Close the electronics bay of a sewer crawler and carry what stands on its deck. Measure from the middle of the deck's rear edge, forward and to the right, in mm.

- The deck is 108 wide and 280 long. The bay's opening is 66 × 250, corner radius 8.5, and starts 16 forward.
- Two lugs stand on the deck, 93 apart, from 92 to 132 forward.
- A worm wheel, 43.5 across and 12 wide, turns centrally beneath on a cross axis 144 forward and 18 below the deck.
- Lead sockets with M16 × 1.5 tails: 6 right, at 90 and 116 forward. Fill valve, M8 × 1: 26 left, 77 forward.
- A rear camera block, 36 × 44, stands centrally from 34 to 78 forward; its lead enters the bay.
- The lifting handle's two feet, 38 × 14, stand 8 right, at 163 and 237 forward. Allow 440 N for a jerk on the 22 kg crawler.

It must seal against 10 m of water. We need 150 a year.

Water at 10 m presses with 0.1 MPa on the bay's 66 mm span. A 9 mm plate of 6061 sees only about 0.75 × 0.1 × 66²/9² = 4 MPa, so the threads set the thickness: 9 mm gives the M16 × 1.5 sockets six turns. It also leaves room for blind M4 holes, 6.1 mm deep, under the handle's feet, which open no way for water.

I mill it from flat bar, 92 × 280 mm, to pass between the lugs. The underside has a groove 2.6 wide and 1.5 deep round the bay for a 2 mm O-ring. Fourteen countersunk M4 screws stand outside the groove, no more than 56 mm apart along the sides.

The worm wheel rises 3.75 mm above the deck, so a pocket 16 × 28 and 5 deep clears it and leaves 4 mm of metal above. Two screws come up from below to hold the camera block, and a 6 mm hole passes its lead. The top edge is chamfered 0.5 mm.

The part in FreeCAD (millimetres):

```python
"""Top cover. The origin lies on the deck, 62 mm forward of the middle of its rear edge; x runs to the right, y forward and z up."""

import math
import FreeCAD as App
import Part
from FreeCAD import Vector

PITCH = {2: 0.4, 3: 0.5, 4: 0.7, 5: 0.8, 6: 1, 8: 1.25}
CLEAR = {2: 2.4, 3: 3.4, 4: 4.5, 5: 5.5, 6: 6.6, 8: 8.1}
CSK_HEAD = 2.24  # ISO 10642 head, in diameters
DRILL_POINT = 140
LEAD_IN = 0.5
SEAL_GROOVE_W = 2.6
SEAL_GROOVE_H = 1.5
SEAL_LAND = 1.3
HULL_REAR = -62
BOX_FRONT = 218
BAY_HALF = 33
BAY_REAR = -46
BAY_FRONT = 204
BAY_R = 8.5
PLATE_HALF = 46
COVER_T, COVER_SCREW_X, COVER_SCREW_Y = 9, 40.5, (-54, 0, 54, 110, 160, 212)
DECK_LEAD_X = 6
DECK_LEAD_Y = (28, 54)
VALVE_AT = (-26, 15)
REAR_CAM_Y = -28
REAR_CAM_ROOM = (25, 20, 14)
REAR_CAM_WALL = 5.5
REAR_CAM_SCREW = (7, 32)
BAIL_X = 8
BAIL_Y = 138
BAIL_BLOCK_Y = 37
BAIL_BLOCK_SCREWS = 28
LIFT_Y = 82
WHEEL_W = 12
WHEEL_RECESS = (WHEEL_W + 4, 28, 5)  # in the top cover
LEAD_THREAD = 16
UP = Vector(0, 0, 1)
DOWN = Vector(0, 0, -1)


def drilled(at, d, depth, z=COVER_T, way=DOWN):
    return [Part.makeCylinder(d / 2, depth, Vector(x, y, z), way) for x, y in at]


def tapped(at, size, depth, through=False):
    tools = drilled(at, size, depth)
    if not through:
        core, deep = pilot(size, depth)
        tip = core / 2 / math.tan(math.radians(DRILL_POINT / 2))
        tools += drilled(at, core, deep - depth, COVER_T - depth)
        tools += [Part.makeCone(core / 2, 0, tip, Vector(x, y, COVER_T - deep), DOWN) for x, y in at]
    return tools


def countersunk(at, size, depth, z=COVER_T, way=DOWN):
    r, head_r = CLEAR[size] / 2, CSK_HEAD * size / 2
    heads = [Part.makeCone(head_r, r, head_r - r, Vector(x, y, z), way) for x, y in at]
    return drilled(at, CLEAR[size], depth, z, way) + heads


def pilot(size, depth):
    """Diameter and depth of the drill that goes ahead of a tap."""
    return round(size - PITCH[size], 2), depth + 1.6 * PITCH[size]


def rounded_box(width, length, height, radius, y=0):
    box = Part.makeBox(width, length, height, Vector(-width / 2, y - length / 2, 0))
    return box.makeFillet(radius, [e for e in box.Edges if e.BoundBox.ZLength > height / 2])


def bay(away, height):
    """The bay's opening, grown by a distance all round."""
    return rounded_box(2 * (BAY_HALF + away), BAY_FRONT - BAY_REAR + 2 * away, height, BAY_R + away, (BAY_FRONT + BAY_REAR) / 2)


def groove(groove_w, height):
    """The O-ring groove round the bay."""
    return bay(SEAL_LAND + groove_w, height).cut(bay(SEAL_LAND, height))


COVER_SCREWS = [(x, y) for x in (-COVER_SCREW_X, COVER_SCREW_X) for y in COVER_SCREW_Y] + [(0, COVER_SCREW_Y[0]), (0, COVER_SCREW_Y[-1])]
REAR_CAM_SCREWS = [(k * REAR_CAM_SCREW[0], REAR_CAM_Y + REAR_CAM_SCREW[1]) for k in (-1, 1)]
REAR_CAM_WIRE = (0, REAR_CAM_Y + REAR_CAM_WALL + REAR_CAM_ROOM[1] - 4)
TOP_COVER_SCREWS = countersunk(COVER_SCREWS, 4, COVER_T)
BAIL_BLOCKS_Y = [BAIL_Y + k * BAIL_BLOCK_Y for k in (-1, 1)]
TOP_COVER_HOLES = (tapped([(DECK_LEAD_X, y) for y in DECK_LEAD_Y], LEAD_THREAD, COVER_T, True)
                   + tapped([VALVE_AT], 8, COVER_T, True)
                   + drilled([REAR_CAM_WIRE], 6, COVER_T)
                   + tapped([(BAIL_X + k * BAIL_BLOCK_SCREWS / 2, y) for y in BAIL_BLOCKS_Y for k in (-1, 1)], 4, 6.1))
TOP_COVER_UNDER = countersunk(REAR_CAM_SCREWS, 4, COVER_T, 0, UP)


def wheel_recess():
    return rounded_box(*WHEEL_RECESS, 3.5, LIFT_Y)


cover = rounded_box(2 * PLATE_HALF, BOX_FRONT - HULL_REAR, COVER_T, 4, (BOX_FRONT + HULL_REAR) / 2)
cover = cover.makeChamfer(LEAD_IN, [e for e in cover.Edges if e.CenterOfMass.z > COVER_T - 0.01])
cover = cover.cut(groove(SEAL_GROOVE_W, SEAL_GROOVE_H))
cover = cover.cut(wheel_recess())
cover = cover.cut(TOP_COVER_SCREWS + TOP_COVER_HOLES + TOP_COVER_UNDER)

result = cover
Part.show(result)
```
